Nine crosswise slats at 156 mm pitch form the shelf of a draining table, 1,350 a year, and must let wash water fall through. Each one fits between two rails 40 mm high, with inner faces 760 mm apart, lies level with their tops, and covers a 5 mm gas hole centred 10 mm below the top in each rail. The shelf carries 750 N in crates, the smallest 300 mm on its short side, so that at least two supports share a crate; the table has to be carried by hand.

Rectangular 304 tube, 30 x 20 x 1.5 mm, lies on its wide side, so that a crate has 25 mm of flat to stand on, between the rounded edges, and 126 mm stays open between slats.

Two slats sharing 750 N take 375 N each: 375 x 760 / 4 = 71 N·m over a section modulus of 0.85 cm³, or 84 MPa. If the whole load came on the middle of one slat, it would see 167 MPa, still below the yield of about 210 MPa.

Solid bar of the same size would weigh about 3.6 kg a slat. The tube weighs 0.83 kg, which saves some 25 kg on a table that people carry.

The slats are sawn square in bundles, all 760 mm long. Welded all round, the rails shut their ends. At 20 mm high, the tube is centred on the gas holes, so argon gets inside during welding.

CAD program (CadQuery, mm):

```python
"""Slat."""

import cadquery as cq

FRAME_W = 840
TUBE = 40
INNER_W = FRAME_W - 2 * TUBE
SLAT_W, SLAT_H, SLAT_R = 30, 20, 2.5
SLAT_WALL = 1.5
length = INNER_W
w = SLAT_W
h = SLAT_H
wall = SLAT_WALL
r = SLAT_R

outer = cq.Workplane("YZ").rect(w, h).extrude(length / 2, both=True).edges("|X").fillet(r)
bore = (
    cq.Workplane("YZ")
    .rect(w - 2 * wall, h - 2 * wall)
    .extrude(length / 2, both=True)
    .edges("|X")
    .fillet(r - wall)
)

result = outer.cut(bore)
```
